A robot's track unit needs a removable outer side plate inside its belt; positions are from the sprocket's axis, toward the idler and up, in mm. The belt's inner face has radius 165 round the sprocket and 91 round the idler at (647.5, −74), and stones push the lower run up 25. M10 bolts clamp 16 mm spigots: four wheel axles at 170, 280, 390 and 500, all at −120; two bars at (266, −16) and (506, −16); and the idler's axle, which slides 40, 32 of it toward the sprocket and 8 away. A 90 mm pivot tube passes at (386, −16) with 5 kN. M6 cover pillars sit at (172, 14), (243, 14), (135, −106), (206, −106), (363, −120) and (434, −120), and M8 guide screws at (297, 74) and (385, 54). Sprocket bolts reach out to radius 96, and the belt tensioner's nut and bolt head lie at 534 to 566, −74, beside its block of 30 × 25 × 25, which is welded on the plate's inner face at 566 to 591; 120 a year, left and right.

The outline follows the belt, 9 mm inside its upper run and 27 mm inside the lower, so a stone that lifts the belt 25 mm doesn't pinch it against the plate.

S355, 8 mm thick, is laser-cut. The pivot's 5 kN over 90 × 8 mm is only 7 MPa; the thickness is there for threads, one diameter for the M8 screws and more for the M6 pillars, which are drilled and tapped in a jig.

Spigot holes are 16.3 mm and the tube's hole 90.3 mm, so the plate slides off once its bolts are out. A slot lets the idler move. A 210 mm opening reaches the sprocket's bolts, and a 52 mm square window lets a spanner at the tensioner. Every hole goes right through, so one plate turned over serves both sides, until the tensioner's block is welded on its inner face.

The part in build123d (millimetres):

```python
"""Outer plate. X runs from the idler toward the sprocket and Y up from the ground; the sprocket's axis is at (816, 206)."""

import math
from build123d import *

CUT_PLAY = 0.3  # added to a laser-cut hole that locates a piece
CARCASS = 26
LUG = 15
SPROCKET_V = 816
SPROCKET_R = 165
IDLER_V = 168.5
IDLER_R = 91
IDLER_TRAVEL = 40
WHEEL_VS = range(316, 647, 110)
WHEEL_R = 45
SPROCKET_Z, IDLER_Z, WHEEL_Z = (r + CARCASS + LUG for r in (SPROCKET_R, IDLER_R, WHEEL_R))
TOP_RUN = 2 * math.degrees(math.atan2(SPROCKET_R - IDLER_R, SPROCKET_V - IDLER_V))
OUTER_T = 8
PLATE_GAP = (9, 27)  # to the upper and the lower run; a step's edge lifts the belt 25 between two wheels
SPIGOT_D = 16
JACK_WINDOW, JACK_WINDOW_AT = (52, 52), (279, 134)  # for the spanner
PIVOT_V = 430
PIVOT_Z = 190
PIVOT_TUBE_D = 90
STOP_ARM = 120
GUIDE_V, GUIDE, GUIDE_SCREWS, GUIDE_DROP = 490, (150, 42, 40), (-45, 45), 4  # one under each edge of the belt
COVER_SCREWS = [(573, 220), (644, 220), (610, 100), (681, 100), (382, 86), (453, 86)]


def sin(angle):
    return math.sin(math.radians(angle))


def cos(angle):
    return math.cos(math.radians(angle))


def belted(*circles):
    """The outline of a taut band round circles (x, y, radius), listed anticlockwise."""
    normals = []
    for (x0, y0, r0), (x1, y1, r1) in zip(circles, circles[1:] + circles[:1]):
        normals.append(math.degrees(math.atan2(y1 - y0, x1 - x0) - math.acos((r0 - r1) / math.hypot(x1 - x0, y1 - y0))))
    rim = lambda c, a: (c[0] + c[2] * cos(a), c[1] + c[2] * sin(a))
    with BuildSketch() as outline:
        with BuildLine():
            for k, c in enumerate(circles):
                a, b = normals[k - 1], normals[k]
                ThreePointArc(rim(c, a), rim(c, a + (b - a) % 360 / 2), rim(c, b))
                Line(rim(c, b), rim(circles[(k + 1) % len(circles)], b))
        make_face()
    return outline.sketch


def band(grow):
    """The belt's inner face, grown outward."""
    return belted((SPROCKET_V, SPROCKET_Z, SPROCKET_R + grow), (IDLER_V, IDLER_Z, IDLER_R + grow))


def side_plate_outline():
    above, below = PLATE_GAP
    with BuildSketch() as outline:
        add(Pos(0, (below - above) / 2) * band(-(below + above) / 2))
        with Locations(*[(v, WHEEL_Z) for v in WHEEL_VS]):
            Circle((SPIGOT_D + CUT_PLAY) / 2, mode=Mode.SUBTRACT)
        with Locations((IDLER_V + IDLER_TRAVEL / 2 - 8, IDLER_Z)):
            SlotCenterToCenter(IDLER_TRAVEL, SPIGOT_D + CUT_PLAY, mode=Mode.SUBTRACT)
        with Locations((PIVOT_V, PIVOT_Z)):
            Circle((PIVOT_TUBE_D + CUT_PLAY) / 2, mode=Mode.SUBTRACT)
        with Locations(JACK_WINDOW_AT):
            RectangleRounded(*JACK_WINDOW, 10, mode=Mode.SUBTRACT)
        with Locations(*guide_screws()):
            Circle(4, mode=Mode.SUBTRACT)  # M8
    return outline.sketch


def guide_place(along=0, below=0):
    """The middle of the belt guide, under the upper run."""
    r = IDLER_R - 0.5 - GUIDE[1] / 2 - below
    s = (GUIDE_V - IDLER_V) / cos(TOP_RUN) + along
    return IDLER_V - r * sin(TOP_RUN) + s * cos(TOP_RUN), IDLER_Z + r * cos(TOP_RUN) + s * sin(TOP_RUN)


def guide_screws():
    return [guide_place(s, GUIDE_DROP) for s in GUIDE_SCREWS]


with BuildPart() as plate:
    with BuildSketch():
        add(side_plate_outline())
        with Locations((PIVOT_V - STOP_ARM, PIVOT_Z), (PIVOT_V + STOP_ARM, PIVOT_Z)):
            Circle((SPIGOT_D + CUT_PLAY) / 2, mode=Mode.SUBTRACT)
        with Locations((SPROCKET_V, SPROCKET_Z)):
            Circle(105, mode=Mode.SUBTRACT)  # reaches the sprocket's bolts
        with Locations(*COVER_SCREWS):
            Circle(3, mode=Mode.SUBTRACT)  # M6
    extrude(amount=OUTER_T / 2, both=True)

result = plate.part
```
